Please design the anticlockwise propeller (seen from above) of a 23 g quadcopter with four rotors; each craft has two of this hand, 600,000 a year. Take the top of the motor can as datum, mm.

The motor's plain shaft is 0.8 across and ends at +4.8. Around it the body's pod rises to +1.3, with a 5.2 mouth. Beside the blade tips, the guard's nearest point is 32.1 from the axis, the next shaft is 66 away, and nothing may stand above +9.

In hover it lifts 5.75 g on about 0.45 W of shaft power; flat out, 10 g at 18,000 rpm. The motor is rated at 0.5 mN m, with peaks of 1.2. Blades hit furniture, and users change them by hand without tools. The moulder fills no broad section thinner than 0.7.

Hover power falls as the disc grows, so I take 53.4 mm, which leaves 5.4 to the guard and 12.6 to the next propeller. Polypropylene bends in a knock where a stiffer plastic would chip.

The pitch is 28. At 13,600 rpm that is 6.3 m/s, about twice the downwash of 3.2 m/s. Hover takes 0.32 mN m; flat out takes about 0.55, a tenth over the motor's rating though well under its peak, so full throttle is for bursts only. Inside 9 mm radius I hold the blade angle at 26°, or the root would stand too steep. The chord is widest, 7.4, at 15 mm. The section is 0.9 thick at the root and 0.72 at the tip, close to the moulder's limit, and thins to a fine tail. At 18,000 rpm a 0.095 g blade pulls with about 4.6 N, under 2 MPa at its root.

The 4.0 hub narrows to 2.8 where it enters the pod. Its bore has six flats, 0.76 across, which should bite on the shaft yet let a hand pull it off. A shoulder stops on the shaft's tip, and a vent lets the air out.

The part in CadQuery (millimetres):

```python
"""Propeller A. Turns anticlockwise, seen from above. z = 0 is the blades' middle plane, 4.2 above the top of the motor can."""

import math
import cadquery as cq

SEAM = 18  # height of the body's seam over the craft's foot; MOTOR_SEAT, MOTOR_TOP and PROP_Z count from there too
MOTOR_LENGTH = 15.0
MOTOR_SEAT = SEAM - 10.4
MOTOR_TOP = MOTOR_SEAT + MOTOR_LENGTH
LEAD_IN = 0.3
PROP_D, PROP_PITCH, PROP_Z = 53.4, 28, SEAM + 8.8
BLADE_PLAN = ((1, 1.7), (4, 2.3), (8, 3.05), (12, 3.55), (15, 3.7), (18, 3.55), (22, 2.85), (25.2, 1.6))  # radius, half chord
BLADE_STATIONS = ((0.6, 1.9, 0.9), (5, 2.5, 0.8), (9.5, 3.3, 0.76), (14, 3.7, 0.74), (18.5, 3.5, 0.72), (23, 2.6, 0.72), (27.5, 0.9, 0.72))
AEROFOIL = ((1, 0.6), (0.7, 1), (0.2, 1), (-0.3, 1), (-0.7, 0.94), (-1, 0.25))  # from nose to tail: share of the half chord, of the thickness
BLADE_CAMBER, BLADE_STEEPEST, BLADE_ROUND, BLADE_TRIM = 0.04, 26, 0.1, 0.12
HUB_D, HUB_TOP, HUB_KNEE, HUB_BOTTOM, HUB_FOOT_D, HUB_VENT_D = 4.0, 1.9, -1.55, -3.4, 2.8, 0.45
SHAFT_D, SHAFT_OUT = 0.8, 4.8
HUB_BORE = SHAFT_D - 0.04  # across six flats, which bite on the shaft and flow into their corners


def turned(profile):
    """A solid about z from its (radius, height) profile."""
    points = [(0, profile[0][1]), *profile, (0, profile[-1][1])]
    return cq.Workplane("XZ").polyline(points).close().revolve(360, (0, 0, 0), (0, 1, 0))


def blade_section(radius, half_chord, thickness, side):
    """An anticlockwise blade from nose to tail, as (y, z); side: 1 its back, 0 its camber line, -1 its face."""
    slope = min(PROP_PITCH / (2 * math.pi * radius), math.tan(math.radians(BLADE_STEEPEST)))
    half, rise = half_chord + BLADE_TRIM, side * thickness / 2 * math.hypot(1, slope)
    return [(u * half, half * (u * slope + BLADE_CAMBER * (1 - 2 * u * u)) + share * rise) for u, share in AEROFOIL]


sections = []
for station in BLADE_STATIONS:
    back, face = blade_section(*station, 1), blade_section(*station, -1)
    section = (
        cq.Workplane("YZ", origin=(station[0], 0, 0))
        .spline(back)
        .lineTo(*face[-1])
        .spline(face[-2::-1], includeCurrent=True)
        .close()
    )
    sections.append(section.val())

outline = (
    cq.Workplane("XY")
    .spline([*((r, -c) for r, c in BLADE_PLAN), (PROP_D / 2, 0), *reversed(BLADE_PLAN)])
    .close()
    .extrude(5, both=True)
)

blade = (
    cq.Workplane(obj=cq.Solid.makeLoft(sections))
    .intersect(outline)
    .edges()
    .filter(lambda e: e.Length() > PROP_D / 4)
    .fillet(BLADE_ROUND)
)

propeller = (
    turned(((HUB_FOOT_D / 2, HUB_BOTTOM), (HUB_D / 2, HUB_KNEE - 0.15), (HUB_D / 2, HUB_TOP)))
    .edges(">Z")
    .fillet(0.3)
    .union(blade)
    .union(blade.rotate((0, 0, 0), (0, 0, 1), 180))
)

# the bore ends in a shoulder that stops on the shaft's tip, and a vent
tip = MOTOR_TOP + SHAFT_OUT - PROP_Z
bore = (
    cq.Workplane("XY", origin=(0, 0, tip))
    .polygon(6, HUB_BORE / math.cos(math.pi / 6))
    .extrude(HUB_BOTTOM - tip)
)
vent = turned(((HUB_BORE / 2 + LEAD_IN, HUB_BOTTOM), (HUB_VENT_D / 2, HUB_BOTTOM + 4 * LEAD_IN), (HUB_VENT_D / 2, HUB_TOP)))

result = propeller.cut(bore).cut(vent)
```
